- Closes the opening through which a helicopter's batteries leave; opened by hand before each flight.
- Datum: mast x = 0, x aft; centreline y = 0; ground z = 0.
- Opening in the 1.6 mm body skin, from the side: front edge x 232 up to z 240, sloping to (290, 284), level to x 452. Its corners have radii of 10, 20 and 10, from front to rear.
- Outer surface to continue, x: keel height / belly half-width / crease half-width at height. 250: 217/74/106 at 268. 295: 248/60/95 at 293. 355: 266/47/81 at 308. 420: 269/38/66 at 314. 470: 270/34/57 at 316. The belly rises 4° outward.
- Leave open, in plan: a notch through (220, ±84), (260, ±66), (290, ±45), (325, ±25), (335, ±4).
- Holding point: M4 thread facing down at x 372, y 0, z 287, in a post whose collar is clamped to the tail boom. The boom is drawn aft by up to 5 mm as its belt settles; the collar's screw faces down, toward the opening.
- Own weight at 14 g; vibration. 50 a year.

The hatch completes a doubly curved skin and must also locate itself and hide a screw. Powder-printed PA12 does all three in one piece, and 50 a year don't pay for a mould.

The wall is 1.6 mm, so it lies flush with the body inside and out. Seen from the side, I leave a gap of 0.8 mm round the edge, and 1.1 mm at the rear corners, for paint and for the body's own tolerance.

Four 5 mm pegs, at x 305 and 435, stand about 7 mm above the upper edges. They slip behind the body's skin and stop the hatch from spreading or shifting. One screw is then enough.

The thread lies about 20 mm above the keel. A conical dish reaches up to it, 41 mm wide at the mouth and 30 mm at its floor, so that fingers can turn a knurled head that doesn't stick out below. The floor is 2.5 mm thick with a 5 mm hole. That gives the screw only 0.5 mm of play, and a boom drawn aft takes the thread up to 5 mm away. Each time, the post's collar must be slackened through the opening and slid back until the thread is at x 372 again.

The part in build123d (millimetres):

```python
"""Belly hatch. Closes the batteries' way out. Four pegs find it in the shell, and a thumb screw in its dish holds it."""

import functools
import math
from bisect import bisect
from build123d import *

SHELL_ROWS = [
    (-455, 210, 226, 238, 267, 14, 31, 18),
    (-415, 189, 225, 241, 303, 28, 60, 38),
    (-370, 185, 232, 250, 333, 42, 82, 48),
    (-312, 184, 243, 264, 364, 54, 100, 53),
    (-275, 166, 251, 279, 383, 62, 109, 55),
    (-235, 147, 253, 300, 399, 78, 117, 57),
    (-180, 142, 249, 326, 417, 92, 124, 59),
    (-110, 140, 239, 342, 433, 98, 129, 61),
    (-10, 139, 227, 350, 446, 99, 130, 62),
    (105, 139, 217, 357, 452, 99, 129, 61),
    (150, 142, 217, 356, 453, 94, 126, 59),
    (200, 176, 236, 350, 454, 86, 119, 56),
    (250, 217, 268, 356, 453, 74, 109, 52),
    (295, 248, 293, 362, 450, 60, 98, 47),
    (355, 266, 308, 358, 439, 47, 83, 41),
    (420, 269, 314, 350, 420, 38, 68, 35),
    (470, 270, 316, 345, 400, 34, 59, 32),
    (512, 270, 317, 344, 387, 31, 53, 30),
    (560, 272, 318, 344, 383, 29, 49, 29),
    (650, 283, 322, 346, 378, 26, 42, 26),
    (756, 301, 328, 348, 374, 22, 32, 22),
]
NOSE_X, NOSE_Z = -478, 238
SHELL_END = SHELL_ROWS[-1][0]
SHELL_WALL = 1.6
SHELL_DRAFT = 4
FLANK_TUCK = 0.97  # width at the lower crease over that at the upper one
HATCH_FRONT, HATCH_KNEE, HATCH_REAR, HATCH_TOP = (232, 240), 290, 452, 284  # the batteries' way out
HATCH_GAP, HATCH_PEGS, HATCH_X, HATCH_POST_L = 0.8, (305, 435), 372, 25
HATCH_NOTCH = [(220, 84), (260, 66), (290, 45), (325, 25), (335, 4)]  # from below: it carries on the rim of the open belly
BOOM_Z = 335
BOSS_R = 23
X, Y, Z = Vector(1, 0, 0), Vector(0, 1, 0), Vector(0, 0, 1)
CUT = Mode.SUBTRACT


def sin(degrees):
    return math.sin(math.radians(degrees))


def tan(degrees):
    return math.tan(math.radians(degrees))


def frame(at, z=Z, x=None):
    """The place with its origin at a point and its z axis one way."""
    z = Vector(z).normalized()
    x = Vector(x) if x is not None else X if abs(z.X) < 0.9 else Y
    return Plane(Vector(at), x - z * x.dot(z), z).location


def outline(points):
    """A face through corners (x, y) or (x, y, radius)."""
    spots, ends, edges = [Vector(p[0], p[1]) for p in points], [], []
    for i, p in enumerate(points):
        here, r = spots[i], p[2] if len(p) > 2 else 0
        back, on = (spots[i - 1] - here).normalized(), (spots[(i + 1) % len(spots)] - here).normalized()
        half = back.get_angle(on) / 2
        ends.append((here + back * (r / tan(half)), here + (back + on).normalized() * (r / sin(half) - r), here + on * (r / tan(half))) if r else (here,))
    for before, corner in zip([ends[-1], *ends], ends):
        if (corner[0] - before[-1]).length > 1e-6:
            edges.append(Edge.make_line(before[-1], corner[0]))
        if len(corner) > 1:
            edges.append(Edge.make_three_point_arc(*corner))
    face = Face(Wire(edges))
    return face if face.normal_at().Z > 0 else -face


def both_sides(points):
    """Corners of the half on +y, and their mirror images."""
    return points + [(p[0], -p[1], *p[2:]) for p in reversed(points)]


SIDE_VIEW = Plane(Vector(), X, -Y)  # x and z; it is extruded toward -y


def peg(d, at, way, length, mode=Mode.ADD):
    add(Solid.make_cylinder(d / 2, length, Plane(frame(at, way))), mode=mode)


def shell_row(x):
    """The shell's sizes at x, on curves that pass through its rows and never overshoot them."""
    k = min(max(bisect([r[0] for r in SHELL_ROWS], x) - 1, 0), len(SHELL_ROWS) - 2)

    def rate(i, j):
        i = min(max(i, 0), len(SHELL_ROWS) - 2)
        return (SHELL_ROWS[i + 1][j] - SHELL_ROWS[i][j]) / (SHELL_ROWS[i + 1][0] - SHELL_ROWS[i][0])

    def slope(i, j):
        p, q = rate(i - 1, j), rate(i, j)
        return 2 * p * q / (p + q) if p * q > 0 else 0

    a, b = SHELL_ROWS[k : k + 2]
    h = b[0] - a[0]
    t = (x - a[0]) / h
    return [(1 + 2 * t) * (1 - t) ** 2 * a[j] + t * (1 - t) ** 2 * h * slope(k, j) + t * t * (3 - 2 * t) * b[j] + t * t * (t - 1) * h * slope(k + 1, j) for j in range(1, 8)]


def shell_corners(x, wall=0, past=0):
    """The six corners of the right half's section at x, from keel to back: a wall inside the skin, and so far past the seam."""
    keel, low, high, back, belly, flank, shoulder = shell_row(x)
    lean = math.tan(math.radians(SHELL_DRAFT))
    corners = [Vector(x, y, z) for y, z in ((0, keel), (belly, keel + lean * belly), (FLANK_TUCK * flank, low), (flank, high), (shoulder, back - lean * shoulder), (0, back))]
    if not wall and not past:
        return corners
    ahead, behind, facets = shell_corners(x - 1), shell_corners(x + 1), []
    for i, (a, b) in enumerate(zip(corners, corners[1:])):
        out = Vector(0, b.Z - a.Z, a.Y - b.Y).normalized()
        flare = (behind[i] + behind[i + 1] - ahead[i] - ahead[i + 1]).dot(out) / 4
        facets.append((out, out.dot(a) - wall * math.hypot(1, flare)))
    seam = (-Y, past)
    return [Vector(x, (c * m.Z - d * n.Z) / (det := n.Y * m.Z - n.Z * m.Y), (d * n.Y - c * m.Y) / det) for (n, c), (m, d) in zip([seam, *facets], [*facets, seam])]


def shell_curves(corners):
    """Control points of a section: full curves at belly and shoulder, and a soft crease above and below the flank."""
    c = corners
    b, d, e = (c[i] + (c[i + 1] - c[i]) * share for i, share in ((1, 0.65), (2, 0.5), (3, 0.22)))
    a, f = (c[i] + (c[j] - c[i]) * (0.5 * c[i].Y / (c[i].Y - c[j].Y)) for i, j in ((1, 0), (4, 5)))
    return [(c[0], a), (a, c[1], b), (b, c[2], c[2], d), (d, c[3], c[3], e), (e, c[4], f), (f, c[5])]


@functools.cache
def shell_body(wall=0):
    """The right half of the fuselage as a solid; with a wall, the room inside it, which runs past the seam and the open end."""
    first, past = SHELL_ROWS[0][0], 7 if wall else 1
    stations = [first + 8, first + 20, *range(first + 35, SHELL_END - 20, 22), SHELL_END + bool(wall)]
    root = shell_corners(first, wall, past)
    nose = [[Vector(NOSE_X + wall + (first - NOSE_X - wall) * f * f, p.Y * f if p.Y > 0 else p.Y, NOSE_Z + (p.Z - NOSE_Z) * f) for p in root] for f in (0.08, 0.25, 0.45, 0.65, 0.83, 1)]
    sections = nose + [shell_corners(x, wall, past) for x in stations]
    body = Solid.make_loft([Wire([*(Edge.make_bezier(*points) for points in shell_curves(c)), Edge.make_line(c[5], c[0])]) for c in sections])
    return body if wall else body.split(Plane.XZ, Keep.BOTTOM)


def bezier(points, t):
    return points[0] if len(points) == 1 else bezier([a + (b - a) * t for a, b in zip(points, points[1:])], t)


def skin_at(x, z, wall=0):
    """The point of the right half at x and z."""
    curve = next(c for c in shell_curves(shell_corners(x, wall)) if z <= c[-1].Z)
    low, high = 0, 1
    for _ in range(30):
        low, high = (t, high) if bezier(curve, t := (low + high) / 2).Z < z else (low, t)
    return bezier(curve, low)


def hatch_outline(gap=0):
    front, low = HATCH_FRONT
    return outline([(front + gap, 150), (front + gap, low - gap / 2, 10), (HATCH_KNEE + gap / 3, HATCH_TOP - gap, 20), (HATCH_REAR - gap, HATCH_TOP - gap, 10), (HATCH_REAR - gap, 150)])


HATCH_SEAT, HATCH_FLOOR = BOOM_Z - BOSS_R - HATCH_POST_L, 2.5

dish, keel = Pos(HATCH_X, 0, 0), shell_row(HATCH_X)[0] - 5
cone = lambda grow, top: Solid.revolve(dish * (Plane.XZ * outline([(0, keel), (22 + grow, keel), (15 + grow, top, 3 + grow), (0, top)])), 360, Axis(dish.position, Z))
room = Solid.extrude(SIDE_VIEW.offset(-150) * hatch_outline(HATCH_GAP), -Y * 150) - Solid.extrude(outline(both_sides(HATCH_NOTCH)), Z * HATCH_TOP)
with BuildPart() as part:
    add((shell_body() & room) - shell_body(SHELL_WALL))
    for x in HATCH_PEGS:
        y = skin_at(x + 3, HATCH_TOP, SHELL_WALL).Y - 3.5
        add(Solid.make_cylinder(2.5, 22, Plane((x, y, HATCH_TOP - 16))) & shell_body(SHELL_WALL / 2))
    add(cone(2, HATCH_SEAT).split(Plane.XZ, Keep.BOTTOM) & shell_body(SHELL_WALL / 2))
    add(cone(0, HATCH_SEAT - HATCH_FLOOR), mode=CUT)
    mirror(about=Plane.XZ)
    peg(5, (HATCH_X, 0, HATCH_SEAT), -Z, HATCH_FLOOR, CUT)

result = part.part
```
